An electrician opens the terminal box of a braking resistor to connect two cables. This part closes its top and its free end, and must come off with a tool only.

Measured in mm from the end plate (x), the centre line (y) and the mounting surface (z):
- the box's side walls are 66 apart over their outsides and end at x 116.5;
- their top ledges have their upper faces at z 119 and end at x 65 on the -y side and x 115 on the +y side; past them the walls rise to z 118 at most;
- M4 threads sit in the top ledges at x 58, y ±27;
- the floor lies from z 16 to 17 and has a slot of 2 × 31, centred at x 107.5, y 0;
- the end plate stands at x 0 and rises to z 120;
- there are 300 of free space above, and nothing may pass z 140 or x 189.

No gap may admit a 12.5 ball. The part must also stay earthed through its screws. 2,000 a year.

Top and end in one L-shaped piece close both openings with a single bend between them. It is 1 mm galvanised steel, cut flat and folded. Left unpainted, it earths itself through the two screws.

The screws hold only the top, so the bottom of the end panel needs a catch. A foot 30 mm wide turns inward just above the floor, then down through the slot, and ends 5 mm below the floor's underside. It can't swing outward, and it lifts straight out once the screws are gone. The panel is notched 33 mm wide round the foot to free its bends.

The end panel clears the walls by 0.5 mm, and the top stops 1 mm short of the end plate. Both gaps are far below 12.5 mm and let the lid drop in without forcing. The screw holes are 4.5 mm.

CAD program (CadQuery, mm):

```python
"""Lid."""

import cadquery as cq

THIN = 1
CLEAR = {3: 3.4, 4: 4.5, 5: 5.5}  # clearance holes, ISO 273
HEIGHT = 120
BOX_L, BOX_W, BOX_Z = 118, 66, 16
FLOOR_Z = BOX_Z + THIN
LID_GAP, LID_SCREW_X, LID_SCREW_Y = 1, 58, 27
RELIEF = 1.5
HOOK_X, HOOK_W, HOOK_L, HOOK_Z = 107.5, 30, 7, FLOOR_Z + 1  # the lid's foot hooks down through a slot in the floor
HOOK_ROOT = HOOK_Z + 3

m = THIN / 2
bend = 2 * THIN  # outer radius of a bend; the inner one is THIN

lid = (
    cq.Workplane("XZ")
    .moveTo(LID_GAP, HEIGHT)
    .lineTo(BOX_L - bend, HEIGHT)
    .tangentArcPoint((BOX_L, HEIGHT - bend), relative=False)
    .lineTo(BOX_L, BOX_Z)
    .lineTo(BOX_L - THIN, BOX_Z)
    .lineTo(BOX_L - THIN, HEIGHT - bend)
    .tangentArcPoint((BOX_L - bend, HEIGHT - THIN), relative=False)
    .lineTo(LID_GAP, HEIGHT - THIN)
    .close()
    .extrude(BOX_W / 2, both=True)
)

notch = (
    cq.Workplane("XY", origin=(BOX_L - m, 0, BOX_Z))
    .box(THIN, HOOK_W + 2 * RELIEF, HOOK_ROOT - BOX_Z, centered=(True, True, False))
)

hook = (
    cq.Workplane("XZ")
    .moveTo(BOX_L, HOOK_ROOT)
    .lineTo(BOX_L, HOOK_Z - m + bend)
    .tangentArcPoint((BOX_L - bend, HOOK_Z - m), relative=False)
    .lineTo(HOOK_X - m + bend, HOOK_Z - m)
    .tangentArcPoint((HOOK_X + m, HOOK_Z + m - bend), relative=False)
    .lineTo(HOOK_X + m, HOOK_Z - HOOK_L)
    .lineTo(HOOK_X - m, HOOK_Z - HOOK_L)
    .lineTo(HOOK_X - m, HOOK_Z + m - bend)
    .tangentArcPoint((HOOK_X - m + bend, HOOK_Z + m), relative=False)
    .lineTo(BOX_L - bend, HOOK_Z + m)
    .tangentArcPoint((BOX_L - THIN, HOOK_Z - m + bend), relative=False)
    .lineTo(BOX_L - THIN, HOOK_ROOT)
    .close()
    .extrude(HOOK_W / 2, both=True)
)

screw_holes = (
    cq.Workplane("XY", origin=(LID_SCREW_X, 0, HEIGHT - THIN))
    .pushPoints([(0, -LID_SCREW_Y), (0, LID_SCREW_Y)])
    .circle(CLEAR[4] / 2)
    .extrude(THIN)
)

result = lid.cut(notch).union(hook).cut(screw_holes)
```
